Two of the four rotors on a 34 g quadcopter turn anticlockwise, seen from above. This is their propeller; 200,000 are needed a year.

Datum: motor axis, and the top face of the motor's can, z = 0.
- Shaft: plain steel, 0.8 mm across, ending at z 4.5. A bush 2.2 mm across stands up to z 0.5 around it.
- The propeller holds without glue or tools, and the owner can replace it.
- It turns inside a guard with a 33.6 mm bore. A strut below rises to z 0.3 at the guard; the cover's underside is at z 11.3 over the middle.
- Lift: 0.083 N each in hover, expected near 29,000 rpm; top speed 38,500 rpm.
- The motor gives 0.5 mN m continuously.
- It must be told by eye from the clockwise propeller.

At 38,500 rpm the tips of a 32 mm propeller move at about 65 m/s, so the blades must be thin yet tough. I mould them in nylon 6. The diameter leaves 0.8 mm to the guard.

Three blades, about 0.7 mm thick, are widest at a radius of 6 mm. Their angle falls from about 30 degrees there to 15 at the tip, because the tip moves faster through the same inflow. They don't overlap seen from above, so two mould halves suffice. Below and between the blades the hub widens upward, from 5.4 to 5.8 mm, which frees the lower half; over the blades such a side would overhang them by up to about 0.15 mm and lock the upper half. There it is cut back to lean inward by 1 degree going up, from a radius of 2.7 mm at the height of the foot. The steps at both ends of each cut lean by 3 degrees or more, because the halves shut on each other there.

The hub, 5.4 mm across at its foot, has three flats that touch a 0.72 mm circle. Pressed on the 0.8 mm shaft, they give way locally instead of splitting a full round bore. The grip is about 3 mm long, and the shaft's tip stops on a floor, which sets the hub 0.7 mm above the can. A shallow recess gives the bush 0.6 mm of air.

One dimple on each blade marks the hand.

CAD program (FreeCAD, mm):

```python
"""Propeller A. The hub's foot lies on z = 0, 0.7 above the top face of the motor's can; MOTOR_Z and HUB_Z are heights in the whole aircraft."""

import math

import FreeCAD as App
import Part
from FreeCAD import Vector

MARK_PITCH = 1.3
MARK_BALL = 0.6
MARK_DEPTH = 0.15
MOTOR_Z = 19.2
SHAFT_L = 4.5
HUB_Z, HUB_H, HUB_D0, HUB_D1, HUB_DOME = 19.9, 5.4, 5.4, 5.8, 0.4
HUB_BORE, HUB_FLATS, HUB_FLOOR, HUB_RECESS = 0.84, 0.72, 0.7, (2.8, 0.4)  # three flats grip the shaft, whose tip stops on the floor
HUB_SEAT = MOTOR_Z + SHAFT_L - HUB_Z
HUB_LEAN = 1  # degrees inward, the hub's side over the blades
PROP_D, BLADES = 32, 3
BLADE_ROWS = (  # radius; leading edge: across, height; trailing edge: across, height; thickness
    (1.9, 1.5, 4.3, -1.5, 0.8, 0.7),
    (3.6, 2.7, 4.6, -2.4, 0.8, 0.7),
    (6.0, 3.5, 4.5, -3.0, 0.8, 0.7),
    (9.0, 2.8, 3.7, -2.7, 0.9, 0.7),
    (12.0, 2.1, 2.9, -2.2, 1.1, 0.68),
    (14.5, 1.6, 2.4, -1.7, 1.3, 0.68),
    (16.2, 1.3, 2.1, -1.4, 1.4, 0.68),
)
BLADE_CAMBER, BLADE_EDGE, BLADE_TIP_R = 0.04, 0.5, 1.3

ORIGIN, UP = Vector(0, 0, 0), Vector(0, 0, 1)


def hand_marks(count):
    """Places of one dimple or two along x."""
    return [(k - (count - 1) / 2) * MARK_PITCH for k in range(count)]


def blade_section(row):
    """A cambered section with blunt, upright edges, square to the blade's axis."""
    radius, lead, lead_z, trail, trail_z, thick = row
    nose, tail = Vector(radius, lead, lead_z), Vector(radius, trail, trail_z)
    chord = nose - tail
    normal = Vector(0, -chord.z, chord.y).normalize()
    edge = Vector(0, 0, BLADE_EDGE / 2 * chord.Length / chord.y)
    middle = (nose + tail) * 0.5 + normal * (BLADE_CAMBER * chord.Length)
    half = normal * (thick / 2)
    return Part.Wire([
        Part.Arc(nose + edge, middle + half, tail + edge).toShape(),
        Part.LineSegment(tail + edge, tail - edge).toShape(),
        Part.Arc(tail - edge, middle - half, nose - edge).toShape(),
        Part.LineSegment(nose - edge, nose + edge).toShape(),
    ])


def blade():
    tip = PROP_D / 2
    one = Part.makeLoft([blade_section(row) for row in BLADE_ROWS], True, False, False, 8)
    # rounded tip
    x = tip - BLADE_TIP_R - 0.3
    ellipse = Part.Ellipse(Vector(x, 1.8, 0), Vector(tip, 0, 0), Vector(x, 0, 0))
    arc = Part.ArcOfEllipse(ellipse, 0, math.pi).toShape()
    outside = Part.makePolygon([Vector(x, -1.8, 0), Vector(x, -4, 0), Vector(x + 3, -4, 0),
                                Vector(x + 3, 4, 0), Vector(x, 4, 0), Vector(x, 1.8, 0)])
    waste = Part.Face(Part.Wire([arc] + outside.Edges)).extrude(Vector(0, 0, HUB_H))
    return one.cut(waste)


def hub():
    recess_r, recess = HUB_RECESS[0] / 2, HUB_RECESS[1]
    top = HUB_H + HUB_DOME
    points = [Vector(x, 0, z) for x, z in (
        (HUB_D1 / 2 - 0.7, HUB_H - 0.15), (HUB_D1 / 2 - 0.5, HUB_H), (HUB_D1 / 2 - 0.15, HUB_H), (HUB_D1 / 2, HUB_H - 0.2),
        (HUB_D0 / 2, 0), (recess_r + 0.1, 0), (recess_r, recess),
        (HUB_BORE / 2 + 0.2, recess), (HUB_FLATS / 2 - 0.05, recess + 0.35), (0, recess + 0.35),
        (0, HUB_SEAT + HUB_FLOOR), (0.47, HUB_SEAT + HUB_FLOOR), (0.5, top), (1, top))]
    # the dome's arc starts level
    start, end = points[-1], points[0]
    run, drop = end.x - start.x, start.z - end.z
    dome_r = (run ** 2 + drop ** 2) / (2 * drop)
    angle = math.atan2(drop, run)
    middle = start + Vector(dome_r * math.sin(angle), 0, dome_r * (math.cos(angle) - 1))
    dome = Part.Arc(start, middle, end).toShape()
    profile = Part.Face(Part.Wire(Part.makePolygon(points).Edges + [dome]))
    solid = profile.revolve(ORIGIN, UP, 360)

    # the bore's seam is turned to a flat
    bore = Part.makeCylinder(HUB_BORE / 2, HUB_SEAT).rotated(ORIGIN, UP, 180)
    corner_r = HUB_FLATS / 2 / math.cos(math.pi / 3)
    corners = [Vector(corner_r * math.cos(2 * math.pi * k / 3), corner_r * math.sin(2 * math.pi * k / 3), 0) for k in range(3)]
    flats = Part.Face(Part.makePolygon(corners + corners[:1])).extrude(Vector(0, 0, HUB_SEAT))
    return solid.cut(bore.common(flats))


def room_over_blade():
    """What is cut from the hub's side over a blade, to free the upper half of the mould. Its floor lies within the blade; its ends lean, as the halves shut there."""
    _, lead, lead_z, trail, trail_z, _ = BLADE_ROWS[0]
    top = HUB_H + HUB_DOME
    points = [Vector(0, trail - 0.25, trail_z + 0.2), Vector(0, lead + 0.35, lead_z + 0.4),
              Vector(0, lead + 0.65, top), Vector(0, trail - 0.55, top)]
    room = Part.Face(Part.makePolygon(points + points[:1])).extrude(Vector(HUB_D1, 0, 0))
    height = HUB_H + 1
    core = Part.makeCone(HUB_D0 / 2, HUB_D0 / 2 - height * math.tan(math.radians(HUB_LEAN)), height)
    return room.cut(core.rotated(ORIGIN, UP, 180))  # the cone's seam is turned away from the room


def marked_blade(count):
    """A blade with its dimples in the upper face, at its widest."""
    radius, lead, _, trail, _, _ = BLADE_ROWS[2]
    plain = blade()
    one = plain
    for step in hand_marks(count):
        x, y = radius + step, (lead + trail) / 2
        inside = plain.common(Part.makeLine(Vector(x, y, 0), Vector(x, y, HUB_H)))
        spot = max((v.Point for v in inside.Vertexes), key=lambda p: p.z)
        face = min(plain.Faces, key=lambda f: f.distToShape(Part.Vertex(spot))[0])
        normal = face.normalAt(*face.Surface.parameter(spot))
        one = one.cut(Part.makeSphere(MARK_BALL, spot + normal * (MARK_BALL - MARK_DEPTH)))
    return one


def propeller(marks):
    solid = hub()
    room, one = room_over_blade(), marked_blade(marks)
    for k in range(BLADES):
        angle = 360 / BLADES * k
        solid = solid.cut(room.rotated(ORIGIN, UP, angle))
        solid = solid.fuse(one.rotated(ORIGIN, UP, angle))
    return solid.removeSplitter()


def make_propeller_a():
    """Turns anticlockwise, seen from above."""
    return propeller(1)


result = make_propeller_a()
Part.show(result)
```
